Grip for a small car on dry indoor floors, 65 mm across the tread.
- Rim: 26 mm wide, with a flange 1.5 mm thick and 52.5 mm across at each end. Inside each flange is a bead seat 48.8 mm in diameter and 3.5 mm wide; between the seats the barrel drops to about 47 mm.
- A foam ring, 47 mm bore, 63.5 mm outside and 15 mm wide when free, fills the tyre. It should be squeezed by about a quarter, as it helps to drive the tyre.
- Fitted by hand, without glue.
- Load 7.5 N; torque up to 0.25 N m.
- 40,000 a year.

At stall the tread must pass 0.25 / 0.0325 = 7.7 N under a load of 7.5 N, so it needs a friction near 1. Natural rubber comes close on a dry floor, and it stretches the 11% that takes the beads over the flanges.

The beads are moulded at 47.4 mm, 3% under their seats, and 2.9 mm wide to drop in between flange and barrel. Sidewalls of 2.3 mm stand outside the flanges and make the tyre as wide as the rim.

The crown is 2.9 mm thick, so its inside is 59.2 mm across. That leaves the 8.25 mm foam about 6 mm of height, the squeeze asked for.

The tread is up to 0.7 mm deep: two wavy grooves in the middle, a fine ring at each shoulder and slanted sipes in a V. Such a pattern can't leave a two-part mould, so four segments form it. The cured tyre is pulled off its core.

The part in build123d (millimetres):

```python
"""Tyre."""

from math import cos, pi, radians, sin
from build123d import *

WHEEL_W, RIM_D, RIM_FLANGE_T = 26, 52.5, 1.5
SEAT_R = 24.4
SEAT_W = 3.5
TYRE_D, SHOULDER_R = 65, 3.2
TYRE_WALL, CROWN_T, BEAD_STRETCH = 2.3, 2.9, 0.7  # the beads are drawn as moulded, 3% under their seats
TREAD_PITCHES, TREAD_DEPTH, SIPE_W = 36, 0.7, 0.7
WAVES, WAVE_OFFSET, WAVE_SWING, WAVE_W, RING_OFFSET = 12, 2, 0.5, 1.1, 7.5


def polar(r, angle):
    return r * cos(radians(angle)), r * sin(radians(angle))


def half_section(*points):
    """A closed outline of (radius, z), to be revolved about z. A third figure rounds that corner."""
    with BuildSketch(Plane.XZ) as section:
        Polygon(*[p[:2] for p in points], align=None)
        for r, z, radius in (p for p in points if len(p) == 3):
            fillet(section.vertices().sort_by_distance((r, z, 0))[0], radius)
    return section.sketch


RIM_R = RIM_D / 2
SEAT_END = RIM_FLANGE_T + SEAT_W
TYRE_R, BEAD_R = TYRE_D / 2, SEAT_R - BEAD_STRETCH
TYRE_HOLLOW = [(BEAD_R, SEAT_END - 0.6), (RIM_R, SEAT_END - 0.6, 0.8), (RIM_R + 1.4, TYRE_WALL, 0.8), (TYRE_R - CROWN_T, TYRE_WALL, 1)]


def both_sides(points):
    return points + [(r, WHEEL_W - z, *rest) for r, z, *rest in points[::-1]]


def wavy_groove():
    """The wall of one zigzag groove about the tread's middle, one wave of its twelve, a strip to be extruded along z."""
    steps, floor = 8, TYRE_R - TREAD_DEPTH
    wave = lambda r: Edge.make_spline([Vector(*polar(r, 360 / WAVES * k / steps), WAVE_SWING * cos(2 * pi * k / steps)) for k in range(steps + 1)], [Vector(0, 1, 0), Vector(*polar(1, 90 + 360 / WAVES), 0)])
    return Face.make_surface_from_curves(wave(floor), wave(TYRE_R + 0.5))


floor, middle = TYRE_R - TREAD_DEPTH, WHEEL_W / 2
outside = [(BEAD_R, RIM_FLANGE_T), (RIM_R + 0.1, RIM_FLANGE_T - 0.1), (RIM_R + 0.2, 0.3, 0.4), (TYRE_R - 4, 0, 5), (TYRE_R, 0.4, SHOULDER_R)]
with BuildPart() as tyre:
    revolve(half_section(*both_sides(outside), *both_sides(TYRE_HOLLOW)[::-1]), Axis.Z)
    # two wavy grooves in the middle
    wave = Solid.extrude(wavy_groove(), (0, 0, WAVE_W))
    with Locations(*[(0, 0, middle + side * WAVE_OFFSET - WAVE_W / 2) for side in (-1, 1)]):
        with PolarLocations(0, WAVES):
            add(wave, mode=Mode.SUBTRACT)
    # a fine groove round each shoulder
    for z in (middle - RING_OFFSET, middle + RING_OFFSET):
        revolve(half_section((floor + 0.2, z - SIPE_W / 2), (TYRE_R + 1, z - SIPE_W / 2), (TYRE_R + 1, z + SIPE_W / 2), (floor + 0.2, z + SIPE_W / 2)), Axis.Z, mode=Mode.SUBTRACT)
    # slanted sipes on both sides of those, in a V
    with BuildSketch(Plane.YZ.offset(floor), mode=Mode.PRIVATE) as pitch:
        for side in (-1, 1):
            with Locations((-1.4, middle + side * (RING_OFFSET + 2.2))):
                SlotOverall(5, SIPE_W, rotation=90 + side * 12)
            with Locations((1.4, middle + side * (RING_OFFSET - 1.6))):
                SlotOverall(4.2, SIPE_W + 0.1, rotation=90 + side * 35)
    sipes = extrude(pitch.sketch, 2 * TREAD_DEPTH, mode=Mode.PRIVATE)
    with PolarLocations(0, TREAD_PITCHES, 2):
        add(sipes, mode=Mode.SUBTRACT)

result = tyre.part
```
